The only link between a robot flange and the gripper below it is this part, which holds the two 65 mm apart in a tool washed every shift; 60 a year are wanted. Measured down from the flange's lower face, the flange has a socket 4 mm deep above the datum and the gripper's plate has the same socket below 65 mm, each 13.1 x 10 mm with 2.5 mm corners and an M6 screw that reaches 11 to 12 mm past its floor and is tightened to 8 N m; a clamp with a 13 mm bore grips between 10 and 22 mm. A hand may push 150 N down, 95 mm off the axis, or 150 N sideways at 121 mm, both in the direction of the sockets' long side, and the gripper must not turn.

Pushed sideways, the shaft bends most where it leaves the clamp: 150 N × 99 mm = 14.9 N m, or 69 N/mm² in a solid 13 mm bar. The downward push gives 14.3 N m at the lower end, where flats and thread weaken the section; that is about 73 N/mm². Stainless 303 carries both easily, turns well and needs no coating.

The length is 65 mm plus 4 mm in each socket, 73 mm. The diameter is turned 0.02 mm under 13 mm so that it slides through the clamp.

Each end has two milled flats, 9.9 mm across, which key it in the 10 mm socket. They are 4.5 mm long, half a millimetre more than the socket is deep, so the end face always lands on the socket's floor. An M6 thread, 13 mm deep, lets the screw draw that face down. The closed joint resists tilting; the flats catch any twist that friction does not hold.

CAD program (CadQuery, mm):

```python
"""Shaft. It stands on z = 0, the floor of the plate's socket; the flange's lower face is at z = 69."""

import math
import cadquery as cq

G18 = 9.73  # pipe thread G1/8
THREADS = {2.5: (0.45, 2.9), 4: (0.7, 4.5), 5: (0.8, 5.5), 6: (1, 6.6), G18: (0.907, 10.2)}
DRILL_POINT = 140
EDGE = 0.3  # broken edges
FIT = 0.05  # play at each side of pilots
SLIDE_FIT = 0.02  # taken off a turned diameter that goes into an H7 bore
SHAFT_D = 13
SHAFT_L = 65  # from the plate to the robot flange
SOCKET_W = 10
SOCKET_DEPTH = 4
FLATS, FLAT_L = SOCKET_W - 2 * FIT, 4.5
SHAFT_SCREW = 6
SHAFT_TAP = 13


def tap_drill(d):
    return round(20 * (d - THREADS[d][0])) / 20


def drilled_depth(d, depth):
    """Depth of a blind tap hole to the drill's tip."""
    return depth + 1.5 * THREADS[d][0] + 0.1 + tap_drill(d) / 2 / math.tan(math.radians(DRILL_POINT / 2))


def blind_thread(d, depth):
    """The room of a blind tapped hole, down from z = 0."""
    r, tip = tap_drill(d) / 2, drilled_depth(d, depth)
    return (
        cq.Workplane("XZ")
        .polyline([(0, 0), (0, -tip), (r, r / math.tan(math.radians(DRILL_POINT / 2)) - tip), (r, -depth), (d / 2, -depth), (d / 2, 0)])
        .close()
        .revolve(360, (0, 0, 0), (0, 1, 0))
    )


length = SHAFT_L + 2 * SOCKET_DEPTH
flats = cq.Workplane("XY").rarray(1, FLATS + SHAFT_D, 1, 2).rect(SHAFT_D, SHAFT_D).extrude(FLAT_L)
thread = blind_thread(SHAFT_SCREW, SHAFT_TAP)

shaft = (
    cq.Workplane("XY")
    .circle((SHAFT_D - SLIDE_FIT) / 2)
    .extrude(length)
    .edges("%CIRCLE")
    .chamfer(EDGE)
    .cut(flats)
    .cut(flats.translate((0, 0, length - FLAT_L)))
    .cut(thread.translate((0, 0, length)))
    .cut(thread.rotate((0, 0, 0), (1, 0, 0), 180))
)

result = shaft
```
